This bracket holds a wheel axle at each end of a small toy robot and also forms the floor of its body, which makes 150,000 a year. From the outer face of its base, which one central M4 screw clamps, a 4 mm plated axle crosses at 10.5 mm, carries up to 7 N and turns at up to 370 rpm, while the wheels' sleeves run against the bracket's outer sides, 24 mm apart; a chassis beam lies 5.5 mm to one side of the screw's centre. As the floor it slips over a steel stack 22.2 mm wide and takes an M4 shoulder screw on each side, again at 10.5 mm.

Both jobs want a base with two parallel ears, so one U of 0.8 mm DC01 does them. At 24 outside it is 22.4 inside, which leaves 0.1 a side over the stack; the shoulder nuts spring the ears in against it.

A 4.3 hole passes an M4 screw and gives the axle 0.3 of play, so the punched hole is the bearing. The strip is 10 wide and stays 0.5 clear of the chassis beam.

Mild steel is enough. Each ear takes 3.5 N on edge and twists the base with 3.5 × 10.5 = 37 Nmm, which makes 3 × 37/(10 × 0.8²) = 17 MPa of shear.

The ears are 15.5 long with ends of radius 5 round the hole, so the steel there is as wide as at the sides. A progressive die cuts and folds it; tumbling and nickel plating follow.

CAD program (CadQuery, mm):

```python
"""Yoke."""

import cadquery as cq

PITCH = 10
HOLE = 4.3  # ISO 273 fine clearance for M4; a plated 4 mm axle runs in it
STRIP = 10
GAUGE = 0.8
BEND_R = 0.7
TORSO_ANGLE_LAP = (5.3, 5.3 + GAUGE)
YOKE_PLAY = 0.1  # a side
YOKE_SPAN = PITCH + 2 * (TORSO_ANGLE_LAP[1] + YOKE_PLAY + GAUGE)
YOKE_HOLES = 1
YOKE_EAR_HOLE = 10.5
YOKE_EAR = YOKE_EAR_HOLE + STRIP / 2

span = YOKE_SPAN
ear = YOKE_EAR
ear_hole = YOKE_EAR_HOLE
holes = YOKE_HOLES

# The space between the ears
inside = (
    cq.Workplane("XY", origin=(0, 0, GAUGE))
    .box(2 * STRIP, span - 2 * GAUGE, ear, centered=(True, True, False))
    .edges("|X and <Z")
    .fillet(BEND_R)
)

# The ears seen from the front, with a round end and a hole
outline = (
    cq.Workplane("XZ")
    .moveTo(-STRIP / 2, 0)
    .lineTo(STRIP / 2, 0)
    .lineTo(STRIP / 2, ear - STRIP / 2)
    .threePointArc((0, ear), (-STRIP / 2, ear - STRIP / 2))
    .close()
    .moveTo(0, ear_hole)
    .circle(HOLE / 2)
    .extrude(span, both=True)
)

base_holes = (
    cq.Workplane("XY")
    .rarray(PITCH, PITCH, 1, holes)
    .circle(HOLE / 2)
    .extrude(GAUGE)
)

result = (
    cq.Workplane("XY")
    .box(STRIP, span, ear, centered=(True, True, False))
    .edges("|X and <Z")
    .fillet(BEND_R + GAUGE)
    .cut(inside)
    .intersect(outline)
    .cut(base_holes)
)
```
